Seal the lid of a connector box on a robot that is hosed down every day. The joint has to reach IP67.

Datum: centre of the opening.
- Below: a milled iron face, at least 330 by 220 mm, with an opening of 280 by 166 mm and 16 mm corners.
- Above: a painted steel lid, 4 mm thick, 326 by 214 mm with 8 mm corners. It isn't machined flat.
- Fourteen M6 screws pass through the joint: at x ±152, y ±32, and at x 0, ±76 and ±152, y ±95.

The lid comes off for service and goes back on the same seal. Traces of oil and wet mortar may reach the edge. Temperature +5 to +45 °C. 40 a year.

The lid is plain sheet, so the seal must make up for its waviness between screws up to 76 mm apart. A flat gasket does that without a groove in either part.

I take 2 mm NBR sheet and let the screws press it to 1.6 mm. That is 20% squeeze, and 0.4 mm to follow the lid. A 1 mm sheet at the same squeeze would follow only 0.2 mm. NBR stands oil and water, and recovers when the lid is taken off.

The outline follows the lid and the inside follows the opening, which leaves a band 23 to 24 mm wide. The Ø6.6 screw holes lie near its middle, so there is rubber on both sides of every screw. The ring is one piece, without a joint that could leak.

At 40 a year a cutting die isn't worth its price; the laser cuts the ring straight from the sheet.

The part in CadQuery (millimetres):

```python
"""Connector plate gasket."""

import cadquery as cq

CLEAR = {3: 3.4, 4: 4.5, 5: 5.5, 6: 6.6, 8: 9, 10: 11, 12: 13.5, 14: 15.5, 16: 17.5, 20: 22, 24: 25}


def grid(xs, ys):
    return [(x, y) for x in xs for y in ys]


def both(size):
    return -size, size


BOX_OPENING = (280, 166)
BOX_SCREWS = grid(both(152), both(32)) + grid(range(-152, 153, 76), both(95))
BOX_GASKET_T = 2
PANEL = (326, 214, 4)


opening = (
    cq.Workplane("XY")
    .rect(*BOX_OPENING)
    .extrude(BOX_GASKET_T)
    .edges("|Z")
    .fillet(16)
)

gasket = (
    cq.Workplane("XY")
    .rect(*PANEL[:2])
    .extrude(BOX_GASKET_T)
    .edges("|Z")
    .fillet(8)
    .cut(opening)
)

screws = (
    cq.Workplane("XY")
    .pushPoints(BOX_SCREWS)
    .circle(CLEAR[6] / 2)
    .extrude(BOX_GASKET_T)
)

result = gasket.cut(screws)
```
